- Needed: the removable top of a slide-in power supply, 20,000 a year.
- Datum (mm): y from the front, z from the case's underside. The case is 288 long.
- It closes a steel channel, 50.5 wide outside and 48.9 inside, whose walls end at z 39.2. At the front the walls are cut away to y 10.2 above z 27.6.
- Flush M2.5 screws (pitch 0.45, 3 long) come from both sides: at y 5.7, z 33 into the front plate's threaded flange, whose outer face lies at the walls' inside; at y 153.5 and 269, z 34 through the walls.
- A conductive strip, 35.6 x 8 and 2.3 high, sits on top at y 20.8. It must be squeezed 20 to 55% under a bay roof 40.3 to 41 above the underside.
- A label, 35.5 x 107 x 0.1, at y 153 must not rub on the bay.
- A fan reaches z 39 from y 65.5 to 93.5.

The fan's top at z 39 and the lowest roof at 40.3 leave room for little more than a sheet. I use 0.8 mm galvanised steel with its top at z 40, stamped in a progressive die.

- Two front ears, 9.8 mm long, fill the cut-outs in the walls and are screwed to the front plate.
- Six tabs slide inside the walls, with corners rounded to 1.5 mm as a lead-in. The four rear ones have drawn collars: 1.7 mm of thread is nearly four turns, where the bare sheet gives under two.
- The strip's recess is 0.8 mm deep. It leaves 1.1 to 1.8 mm under the roof, a squeeze of 52 to 22%. Its underside, at z 38.4, would hit the fan, so it must lie ahead of it, as it does.
- A recess 0.2 mm deep keeps the label below the surface.

CAD program (CadQuery, mm):

```python
"""Cover."""

import cadquery as cq

WIDTH, HEIGHT, LENGTH = 50.5, 40, 288
T, BEND_R = 0.8, 0.8  # sheet, inner bend radius
ROOT = BEND_R + 1.5 * T  # a bend relief reaches so far from the outer corner
SIDE_X, WALL_X, ROOF_Z = WIDTH / 2, WIDTH / 2 - T, HEIGHT - T
SIDES = (-1, 1)
FLANGE_SCREW = 5.7
CASE_THREAD, COLLAR, SINK_D, SINK_HOLE = 2.5, 0.9, 3.8, 2.7  # M2.5 flush screws in drawn collars
EAR_SCREW_Z = 33
EAR_LENGTH, EAR_Z = 9.8, 28
TAB_YS, TAB_WIDTH = (35, 153.5, 269), 6.8
TAB_Z, TAB_SCREW_Z = 30.5, 34  # the cover's tabs lie inside the walls; the two rear pairs are screwed
GASKET_Y = 20.8
GASKET_SEAT = (36.2, 8.4, 0.8)
LABEL_Y = 153
LABEL_SEAT = (36.6, 108, 0.2)
OVAL_AT, OVAL = (7.2, 5), (7, 2.2)
TIE_SLOT_AT, TIE_SLOT, TIE_SLOT_PITCH = (13.7, 69.2), (3, 1.4), 3
COVER_SCREWS = [(y, TAB_SCREW_Z) for y in TAB_YS[1:]]


def on_side(side, x, y, z):
    """A workplane on the left (-1) or right (1) of the case; its z points inward, its x upward."""
    return cq.Workplane(cq.Plane((side * x, y, z), (0, 0, 1), (-side, 0, 0)))


def flange(body, side, x, y, width, leg):
    """Folds a leg down from the roof at this outer corner, with a relief at each end."""
    relief = cq.Workplane(origin=(side * x, y, ROOF_Z)).box(
        2 * ROOT, width + 2 * T, T, centered=(True, True, False)
    )
    bend = (
        cq.Workplane(cq.Plane((side * x, y, HEIGHT), (side, 0, 0), (0, side, 0)))
        .moveTo(-ROOT, 0)
        .lineTo(-BEND_R - T, 0)
        .tangentArcPoint((0, BEND_R + T), relative=False)
        .lineTo(0, leg)
        .lineTo(-T, leg)
        .lineTo(-T, T + BEND_R)
        .tangentArcPoint((-T - BEND_R, T), relative=False)
        .lineTo(-ROOT, T)
        .close()
        .extrude(width / 2, both=True)
    )
    return body.cut(relief).union(bend)


def collar(body, place, thread=CASE_THREAD):
    """A drawn and tapped collar; like all forms it is placed on the sheet's outer face, z inward."""
    outside = place.circle((thread + T) / 2).extrude(T + COLLAR)
    bore = place.circle(thread / 2).extrude(T + COLLAR)
    return body.union(outside).cut(bore)


def countersink(body, place):
    sink = cq.Solid.makeCone(
        SINK_D / 2, SINK_HOLE / 2, (SINK_D - SINK_HOLE) / 2, place.plane.origin, place.plane.zDir
    )
    hole = place.circle(SINK_HOLE / 2).extrude(T)
    return body.cut(cq.Workplane(obj=sink)).cut(hole)


def press_in(body, y, punch):
    """Presses the punch's shape into the roof from above."""
    return body.union(punch.translate((0, y, ROOF_Z))).cut(punch.translate((0, y, HEIGHT)))


def recess_punch(length, width, depth):
    outline = (
        cq.Sketch().rect(length + 2 * depth, width + 2 * depth).vertices().fillet(0.5 + depth)
    )
    return (
        cq.Workplane()
        .placeSketch(outline)
        .extrude(depth, taper=45)
        .rotate((0, 0, 0), (1, 0, 0), 180)
    )


roof = cq.Workplane(origin=(0, 0, ROOF_Z))
oval = roof.center(*OVAL_AT).slot2D(*OVAL).extrude(T)
tie_slots = (
    cq.Workplane(origin=(*TIE_SLOT_AT, ROOF_Z))
    .rarray(1, TIE_SLOT_PITCH, 1, 2)
    .rect(*TIE_SLOT)
    .extrude(T)
    .edges("|Z")
    .fillet(0.4)
)
cover = (
    cq.Workplane(origin=(0, 0, ROOF_Z))
    .box(WIDTH - 0.4, LENGTH, T, centered=(True, False, False))
    .cut(oval)
    .cut(tie_slots)
)

for side in SIDES:
    cover = flange(cover, side, SIDE_X, EAR_LENGTH / 2, EAR_LENGTH, HEIGHT - EAR_Z)
    cover = countersink(cover, on_side(side, SIDE_X, FLANGE_SCREW, EAR_SCREW_Z))
    for y in TAB_YS:
        cover = flange(cover, side, WALL_X, y, TAB_WIDTH, HEIGHT - TAB_Z)
    for y, z in COVER_SCREWS:
        cover = collar(cover, on_side(side, WALL_X, y, z))

cover = (
    cover.edges("|X")
    .edges(cq.selectors.BoxSelector((-WIDTH, -1, TAB_Z - 0.01), (WIDTH, LENGTH + 1, TAB_Z + 0.01)))
    .fillet(1.5)
)

for y, seat in ((GASKET_Y, GASKET_SEAT), (LABEL_Y, LABEL_SEAT)):
    cover = press_in(cover, y, recess_punch(*seat))

result = cover
```
